- The leg joins the rear end of a rowing machine's seat rail to its rear foot tube.
- Datum: middle of the foot tube's flat top, which is level and 42 mm wide from front to back.
- At its upper end the leg meets the underside of a steel plate, 88 mm along the rail and 78 mm across. The plate's centre is about 38 mm forward and 132 mm up, and it rises 2.5° to the rear.
- Four M8 screws go up through that plate, 32 mm before and behind its centre and 15 mm to each side, under 16 mm washers. They must stay within reach of a key. A 6 mm hole in the plate's middle opens into the leg.
- Load: 1,229 N downward with the heaviest user at the rear stop, plus sideways rocking.
- Dry room, some sweat. 20,000 a year.

A lean of 15° forward puts the leg's head 35 mm ahead of its foot, near the middle of the plate. The offset bends it: 1,229 N × 35 mm = 43 N·m at the upper weld.

A flat-oval S235 tube, 60 x 30 x 1.5 mm, takes this at about 20 MPa. The 60 mm side stands across the machine, where the user's rocking acts. The 30 mm side lies fore and aft for two reasons. Cut at 15°, it measures 31 mm and stays on the 42 mm flat of the foot tube. At the top it leaves about 6 mm between the tube and the screws' washers, so weld and key both have room.

The piece is sawn from stock and needs no holes: the one in the plate's middle vents it during welding and in the coating oven. The lower cut is level, 15° off square. The upper one follows the rail's slope, 12.5° off square. Length along the axis is 137 mm. It is welded at both ends and powder coated with its neighbours.

CAD program (CadQuery, mm):

```python
"""Rear leg, drawn upright: z runs up its axis from the datum, x to the rear. In place it leans 15° forward."""

from math import cos, radians, sin, tan
import cadquery as cq

TUBE_WALL = 1.5
WHEELBASE = 1760
STAB_TOP = 65
REAR_LEG, REAR_LEAN = (30, 60, 14.5), 15
TRACK_X, TRACK_Z, TRACK_RISE = 665, 196, 2.5
BOX = (80, 40, 3)
BOX_BOTTOM = -BOX[1]
LEG_PLATE = (88, 78, 5)

REAR_LEG_L = (
    (WHEELBASE - TRACK_X) * sin(radians(TRACK_RISE))
    + (TRACK_Z - STAB_TOP) * cos(radians(TRACK_RISE))
    + BOX_BOTTOM - LEG_PLATE[2]
) / cos(radians(REAR_LEAN - TRACK_RISE))


def tube_section(width, depth, radius):
    return cq.Sketch().rect(width, depth).vertices().fillet(radius)


width, depth, radius = REAR_LEG
spare = 60
length = REAR_LEG_L + 2 * spare
base = cq.Workplane("XY", origin=(0, 0, -spare))

bore = base.placeSketch(
    tube_section(width - 2 * TUBE_WALL, depth - 2 * TUBE_WALL, radius - TUBE_WALL)
).extrude(length)
tube = base.placeSketch(tube_section(width, depth, radius)).extrude(length).cut(bore)

# Side view between the level foot and the underside of the track plate
foot_drop = width * tan(radians(REAR_LEAN))
top_drop = width * tan(radians(REAR_LEAN - TRACK_RISE))
side = (
    cq.Workplane("XZ")
    .polyline([
        (-width, foot_drop),
        (width, -foot_drop),
        (width, REAR_LEG_L - top_drop),
        (-width, REAR_LEG_L + top_drop),
    ])
    .close()
    .extrude(depth, both=True)
)

result = tube.intersect(side)
```
